- Visible ring that forms the drawn-in waist of a toy robot, between its bowl-shaped base and its upper body. The waist should be about 1 mm hollow.
- Heights are from the table, radii from the robot's upright axis.
- Base below: rim at 29.5 mm, outer radius 52.0. Its locating lip rises to 32 mm, with a radius of 50.15 at the rim and 49.95 at the top.
- Body above: rim at 48 mm, outer radius 52.04. Only the outer 0.65 mm of the rim bears; inside that it is relieved 0.8 mm deep all round.
- Inside, a fixed plate of radius 49.75 lies between 46 and 48 mm.
- Held only by being trapped between base and body, and fitted by hand in any rotation.
- A child leaning on the head puts 50 N down through it, 13.5 mm off the axis.
- Indoor use, handled by children. 50,000 a year.

The ring has to look like a waist, locate itself and carry 50 N. The load is no problem: the bearing lip is about 210 mm², so the stress stays under 0.5 MPa even with the load off centre. ABS, injection moulded, suits the volume and the visible surface.

The outside curves in to radius 51.3 at 40 mm height, between 52.1 above and 52.5 below. That hollow can't leave a tool that opens along the axis, so two slides form it. The inside narrows to 49.6 at the same height, which keeps 1.7 mm of wall at the waist. Cavity and core meet there, and each draws its own way.

The inner radius is 50.3 at the base, 0.15 mm clear of the lip, and 50.05 at the top, 0.2 to 0.3 mm clear of the plate. The gate goes on the inner half of the upper rim. What it leaves stands in the body's relief, and since that runs all round, the ring needs no clocking.

CAD program (CadQuery, mm):

```python
"""Waist band."""

import math
import cadquery as cq

BODY_R = 52.5
TAPER = 1.8
CREASE_Z = 33.5  # the widest line
BAND_LO, BAND_HI = 29.5, 48
WAIST_Z, WAIST_R, WAIST_TOP = 40, 51.3, 45
BASE_TOP_R = 52
CHASSIS_R = 49.75


def tan(a):
    return math.tan(math.radians(a))


def wall_r(z):
    return BODY_R - (z - CREASE_Z) * tan(TAPER)


band = (
    cq.Workplane("XZ")
    .moveTo(wall_r(WAIST_TOP), WAIST_TOP)
    .threePointArc((WAIST_R, WAIST_Z), (BODY_R, CREASE_Z))
    .lineTo(BASE_TOP_R, BAND_LO)
    .lineTo(50.3, BAND_LO)
    .lineTo(50.1, CREASE_Z)
    .lineTo(WAIST_R - 1.7, WAIST_Z)
    .lineTo(CHASSIS_R + 0.3, BAND_HI)
    .lineTo(wall_r(BAND_HI), BAND_HI)
    .close()
    .revolve(360, (0, 0, 0), (0, 1, 0))
)

result = band
```
